This part closes the underside of a servo and houses its control board. Measure from the middle of its underside, z up, x toward the cable end, in mm.

The aluminium case above meets it at z 5. That case is 40.5 × 20.5 outside, with a rebate 1.0 deep behind a 0.8 rim. Four tapping screws, 2.0 in diameter with heads 3.8 × 1.7, come from below at (±17.8, ±7.8). They clamp the whole housing, and the heads may not stand proud.

The board is 35.2 × 16.6 × 0.8 with its underside at z 2.5, parts on both faces and its corners cut back 3.3 around each screw. Above it hangs the motor, 17.0 in diameter about x -8.75, which reaches down to z 3.4. A rubber grommet, neck 6.2 wide × 3.2 high, is centred at z 4.0 in the cable-end wall and must be gripped. The neck's top enters a notch in the case above, 5.9 wide and up to z 5.45. Its foot carries the board and reaches down to z 1.0.

Dust must stay out; immersion is not expected. Make 30,000 a year.

A shallow tray with a 1.0 mm floor leaves 1.5 mm under the board for components and puts the grommet's foot on solid ground. I mould it in PA6-GF30, parted at the rim, with the walls drafted toward the floor.

The screw heads need 1.7 mm of depth, more than the floor has. Each corner therefore gets an open notch of 2.15 mm radius round the screw, and the head bears on a solid column that runs up to the rim. Inside, a ledge up to z 2.3 closes the tray over each notch, below the board.

Eight short lips, 0.7 mm thick and 0.8 mm high, enter the case's rebate with 0.05 mm of play. They locate the cover and overlap about a third of the seam against dust; elsewhere the case's 0.8 mm rim, clamped flat on the cover, is the only barrier.

The grommet's notch is open at the rim, so the cover closes over the grommet with its lead in place. It is 5.9 mm wide at the rim and, with 3° of draft on each side, 5.64 mm at its floor, so it squeezes the 6.2 mm neck by 0.3 to 0.56 mm. Between its floor at z 2.55 and the top of the case's notch at z 5.45, the neck's 3.2 mm of height is pressed into 2.9 mm as the screws close the housing.

The model, in build123d:

```python
"""Bottom cover."""

from math import radians, tan
from build123d import *

CASE_L = 40.5
CASE_W = 20.5
CASE_R = 0.8
Z_MIDDLE = 5.0
DRAFT = 0.6
STEEP_DRAFT = 1.5
SHUT_OFF = 3
INNER_R = 0.4
RIM = 0.8
LIP = 0.7
LIP_H = 0.8
LIP_PLAY = 0.05
WALL = RIM + LIP_PLAY + LIP
SIDE_LIP_L, SIDE_LIP_X, END_LIP_L, END_LIP_Y = 8.0, 10.0, 2.0, 4.4
CASE_SCREW_X = 17.8
CASE_SCREW_Y = 7.8
CASE_HOLE = 2.3
COLUMN_R = 2.1
CASE_SCREWS = [(i * CASE_SCREW_X, j * CASE_SCREW_Y) for i in (1, -1) for j in (1, -1)]
COVER_SCREW_BOSS = 3.3
BASE_EDGE_R, NOTCH_R, NOTCH_H = 1.3, 2.15, 1.7
FLOOR, LEDGE_R, Z_LEDGE = 1.0, 3.0, 2.3
BOARD_T = 0.8
Z_BOARD = 2.5
WIRE_D = 1.4
Z_LEAD = Z_BOARD + BOARD_T + WIRE_D / 2  # the lead lies on the board; this is also the grommet's middle
GROMMET_SQUEEZE = 0.3
GROMMET_W = 6.2
GROMMET_H = 3.2
NOTCH_W = GROMMET_W - GROMMET_SQUEEZE
Z_NOTCH_FLOOR = Z_LEAD - (GROMMET_H - GROMMET_SQUEEZE) / 2


def turned(*points):
    """Half section of a round piece, from (radius, height) points."""
    with BuildSketch(Plane.XZ) as section:
        Polygon(*points, align=None)
    return section.sketch


def corners(radius):
    """The case's four corners, out to a radius round each screw."""
    with BuildSketch() as plan:
        with GridLocations(CASE_L, CASE_W, 2, 2):
            RectangleRounded(CASE_L - 2 * (CASE_SCREW_X - radius), CASE_W - 2 * (CASE_SCREW_Y - radius), radius)
    return plan.sketch


def room(wall, column=COLUMN_R, bosses=()):
    """Inside of a moulded layer, between its walls and screw columns."""
    with BuildSketch() as plan:
        Rectangle(CASE_L - 2 * wall, CASE_W - 2 * wall)
        add(corners(column), mode=Mode.SUBTRACT)
        if bosses:
            with Locations(*bosses):
                Circle(COVER_SCREW_BOSS / 2, mode=Mode.SUBTRACT)
    return plan.sketch


def lips():
    """Eight lips along the inner edge of a wall."""
    with BuildSketch() as plan:
        with GridLocations(2 * SIDE_LIP_X, CASE_W - 2 * WALL + LIP, 2, 2):
            Rectangle(SIDE_LIP_L, LIP)
        with GridLocations(CASE_L - 2 * WALL + LIP, 2 * END_LIP_Y, 2, 2):
            Rectangle(LIP, END_LIP_L)
    return plan.sketch


def post(diameter, height, angle=DRAFT):
    """Drafted boss or core pin that stands on z = 0, or hangs from it."""
    end = diameter / 2 - abs(height) * tan(radians(angle))
    with BuildPart() as pin:
        revolve(turned((0, 0), (diameter / 2, 0), (end, height), (0, height)), Axis.Z)
    return pin.part


def drafted(plan, height, angle=DRAFT):
    """A level sketch extruded up or down, its sides leaning in from it."""
    way, solids = Vector(0, 0, 1 if height > 0 else -1), []
    for face in plan.faces():
        solid = Solid.extrude(face, (0, 0, height))
        sides = [f for f in solid.faces() if f.bounding_box().size.Z > abs(height) / 2]
        solids.append(solid.draft(sides, Plane(face.center(), z_dir=way), angle))
    return Part(solids)


def tray(plan, depth):
    """A drafted pocket, rounded along its floor."""
    pocket = drafted(plan, depth).solid()
    return pocket.fillet(INNER_R, pocket.faces().sort_by(Axis.Z)[-1 if depth > 0 else 0].edges())


def grommet_notch():
    """The bottom cover's share of the grommet's notch; it stands out beyond the wall."""
    with BuildSketch(Plane.XY.offset(Z_MIDDLE)) as plan:
        with Locations((CASE_L / 2, 0)):
            Rectangle(3 * WALL, NOTCH_W)
    return drafted(plan.sketch, Z_NOTCH_FLOOR - Z_MIDDLE, SHUT_OFF)


rim = Plane.XY.offset(Z_MIDDLE)
with BuildPart() as hollow:  # room for the board, with a ledge over each screw's notch
    add(tray(rim * room(WALL), FLOOR - Z_MIDDLE))
    add(drafted(Plane.XY.offset(FLOOR) * corners(LEDGE_R), Z_LEDGE - FLOOR), mode=Mode.SUBTRACT)
with BuildPart() as cover:
    with BuildSketch(rim) as outline:
        RectangleRounded(CASE_L, CASE_W, CASE_R)
    add(drafted(outline.sketch, -Z_MIDDLE))
    # a notch at each corner for the screw's head
    add(drafted(corners(NOTCH_R), NOTCH_H, STEEP_DRAFT), mode=Mode.SUBTRACT)
    fillet(cover.edges().group_by(Axis.Z)[0].sort_by(SortBy.LENGTH)[-4:], BASE_EDGE_R)
    add(hollow.part, mode=Mode.SUBTRACT)
    add(grommet_notch(), mode=Mode.SUBTRACT)
    add(drafted(rim * lips(), LIP_H, STEEP_DRAFT))
    with Locations(*[(x, y, NOTCH_H) for x, y in CASE_SCREWS]):
        add(post(CASE_HOLE, Z_MIDDLE - NOTCH_H, -DRAFT), mode=Mode.SUBTRACT)

result = cover.part
```
